A rising fork cover on a pallet truck stands on two scissors, and a rail under each side of it joins them to the cover. Measured back from the fork's heel and up from the floor, each rail holds two hinge pins of 16 mm at 298 and 720 mm, 76 mm high. It also guides two 22 mm rollers at the same height, which travel from 431.5 to 388.3 mm and from 853.5 to 810.3 mm as the cover rises. The rollers are 9.2 mm long up to their flange. The cover's underside is at 90.2 mm, and when lowered the rail lands on a fixed bar whose top is at 61.5 mm. Five countersunk M6 screws hold the cover to each rail, at 224, 247, 270, 786 and 875 mm. The lift screw's fixed housing and the heads of the scissors' middle pins leave 40.5 to 51.7 mm from the fork's middle. A rail carries 2.5 kN. Yearly need: 1,200.

Cover and fixed bar set the height at 28.7 mm, and the roller's length sets the thickness at 9 mm. The rail is 672 mm long and laser-cut from S355. It is then faced, and pin seats and roller slots are finished in one set-up, so that both scissors hold the cover level.

The slots are 22.2 mm wide and let the rollers run 1 mm past each end of their travel, so they never act as stops. That leaves only 3.1 mm of steel above each slot, where the loaded roller presses. The cover lies on that strip and backs it. Two of the five screws stand just beyond the ends of the rear slot.

The screws come down through the cover into M6 threads in the top edge, 13 mm deep. The bottom edge is plain, because it is the lower stop of the lift. Zinc plating protects the machined faces.

The model, in FreeCAD:

```python
"""Cover track.

X is 0 at the fork's heel and negative toward the tip; Z is up from the floor, with the cover lowered; Y is 0 in the rail's own middle, 46 mm from the fork's.
"""

import math
import FreeCAD as App
import Part
from FreeCAD import Vector

T_FORK = 4.76
LEAD_IN = 0.5
PITCH = {3: 0.5, 4: 0.7, 5: 0.8, 6: 1, 8: 1.25, 10: 1.5}
EDGE_THREAD = 13
Y, Z = Vector(0, 1, 0), Vector(0, 0, 1)
FORK_Z = 95
COVER_ROW_X, COVER_ROW_PITCH = -247, 23  # two rows of three screw heads in each fork's top
UNDER_Z = FORK_Z - T_FORK
STROKE = 65
ARM_L = 140
PIN_Z = 34
TOP_PIN_Z = 76
PIVOT_X = (-298, -720)  # the fixed pivots of the two scissors
SPAN = math.sqrt(ARM_L**2 - (TOP_PIN_Z - PIN_Z) ** 2)
TRAVEL = SPAN - math.sqrt(ARM_L**2 - (TOP_PIN_Z - PIN_Z + STROKE) ** 2)
SLIDER_X = [x - SPAN for x in PIVOT_X]
PIN_D = 16
BAR_T = 9
ROLLER_SLOT = 22.2
SPINE_TOP = 61.5
TRACK_X, TRACK_SCREW_X = (-212, -884), (*[COVER_ROW_X + k * COVER_ROW_PITCH for k in (1, 0, -1)], -786, -875)


def bore(shape, at, z, d, depth):
    """A flat-bottomed hole down from a place whose Z points along z."""
    return shape.cut(Part.makeCylinder(d / 2, depth, at, -z))


def sunk(shape, at, z, d, mouth, depth):
    """A hole with a 90 degree countersink."""
    shape = bore(shape, at, z, d, depth)
    return shape.cut(Part.makeCone(mouth / 2, d / 2, (mouth - d) / 2, at, -z))


def reamed(shape, at, z, d, depth):
    return sunk(shape, at, z, d, d + 2 * LEAD_IN, depth)


def tapped(shape, at, z, m, depth):
    """A blind thread, drilled three pitches deeper."""
    shape = bore(shape, at, z, m, depth)
    return bore(shape, at, z, core(m), depth + 3 * PITCH[m])


def core(m):
    return round(m - PITCH[m] + 0.001, 1)


def slot(x0, x1, z, width):
    """A round-ended slot through the bar, its end centres at x0 and x1."""
    r, y = width / 2, -BAR_T / 2
    a, b = Vector(x0, y, z - r), Vector(x1, y, z - r)
    c, d = Vector(x1, y, z + r), Vector(x0, y, z + r)
    wire = Part.Wire([
        Part.LineSegment(a, b).toShape(),
        Part.Arc(b, Vector(x1 + r, y, z), c).toShape(),
        Part.LineSegment(c, d).toShape(),
        Part.Arc(d, Vector(x0 - r, y, z), a).toShape(),
    ])
    return Part.Face(wire).extrude(Y * BAR_T)


track = Part.makeBox(TRACK_X[0] - TRACK_X[1], BAR_T, UNDER_Z - SPINE_TOP, Vector(TRACK_X[1], -BAR_T / 2, SPINE_TOP))
track = track.makeFillet(3, [e for e in track.Edges if abs(e.BoundBox.YLength - BAR_T) < 0.01])
for x in SLIDER_X:
    track = track.cut(slot(x - 1, x + TRAVEL + 1, TOP_PIN_Z, ROLLER_SLOT))
for x in PIVOT_X:
    track = reamed(track, Vector(x, BAR_T / 2, TOP_PIN_Z), Y, PIN_D, BAR_T)
for x in TRACK_SCREW_X:
    track = tapped(track, Vector(x, 0, UNDER_Z), Z, 6, EDGE_THREAD)

result = track
Part.show(result)
```
